Cables and small hoses run lengthwise through the etcher's cabinet in bundles that must stay apart, three to a carrier. Please design a carrier to which they are tied. The same piece is used at three places: upright along each side of the frame, and flat on the base plate.

On the sides it is held by three steel posts whose inner faces are in one plane. Measured from the front post's rear face, that post reaches 80 mm forward, a prop stands from 643.5 to 683.5, and the mid post from 1348.5 to 1388.5. On the floor there are 132 mm between the sill's props and a drain pipe.

Cable ties must go round behind the carrier after it is fixed, and cables branch off to devices all along it. The load is the cables' own weight and the pull of a hand. It is dry inside; 60 a year.

A shallow channel answers all three places. It is laser cut from 2 mm DC01 sheet, bent twice, welded to the frame and powder coated with it.

The two flanges are 14 mm high and point to the posts or the base plate. They hold the web off, so 12 mm stay free behind it for threading a tie, and they stiffen the sheet over the 665 mm between prop and mid post.

At 1420 mm long it bridges the 1348.5 mm between front and mid post, so it overlaps both and crosses the prop: three places to weld. The width of 120 mm fits the 132 on the floor.

The web has three lanes 36 mm apart, one for each bundle. Every 130 mm each lane has a pair of slots, 10 x 3 mm, with a 9 mm bridge between them for the tie. With ten such stations, a cable can leave its bundle close to its device.

The part in CadQuery (millimetres):

```python
"""Cable rail.

x runs along it from its middle, which on the frame's sides lies 663.5 behind the front post's rear face.
The web's outer face is on z = 0, and the flanges point to +z, toward the posts or the base plate.
"""

import cadquery as cq

CABLE_RAIL_L, CABLE_RAIL_W, CABLE_RAIL_H, CABLE_RAIL_T, TIE_PITCH, TIE_SLOT, TIE_BRIDGE = 1420, 120, 14, 2, 130, (10, 3), 12
LANE_PITCH = 36
RAIL_TIES = 10


def folded(width, depth, t, high):
    """Sheet on z = 0 with front and back flanges bent up to this height; outside sizes, inside radius t."""
    outside = (
        cq.Workplane("XY")
        .box(width, depth, high, centered=(True, True, False))
        .faces("<Z").edges("|X").fillet(2 * t)
    )
    inside = (
        cq.Workplane("XY", origin=(0, 0, t))
        .box(width, depth - 2 * t, high, centered=(True, True, False))
        .faces("<Z").edges("|X").fillet(t)
    )
    return outside.cut(inside)


def tie_bridges(sheet, count, pitch):
    """Pairs of slots for cable ties, in three lanes along x."""
    for y in (-TIE_BRIDGE / 2, TIE_BRIDGE / 2):
        slots = (
            cq.Workplane("XY", origin=(0, y, 0))
            .rarray(TIE_PITCH, pitch, count, 3)
            .rect(*TIE_SLOT)
            .extrude(CABLE_RAIL_T)
        )
        sheet = sheet.cut(slots)
    return sheet


rail = folded(CABLE_RAIL_L, CABLE_RAIL_W, CABLE_RAIL_T, CABLE_RAIL_H)
rail = tie_bridges(rail, RAIL_TIES, LANE_PITCH)

result = rail
```
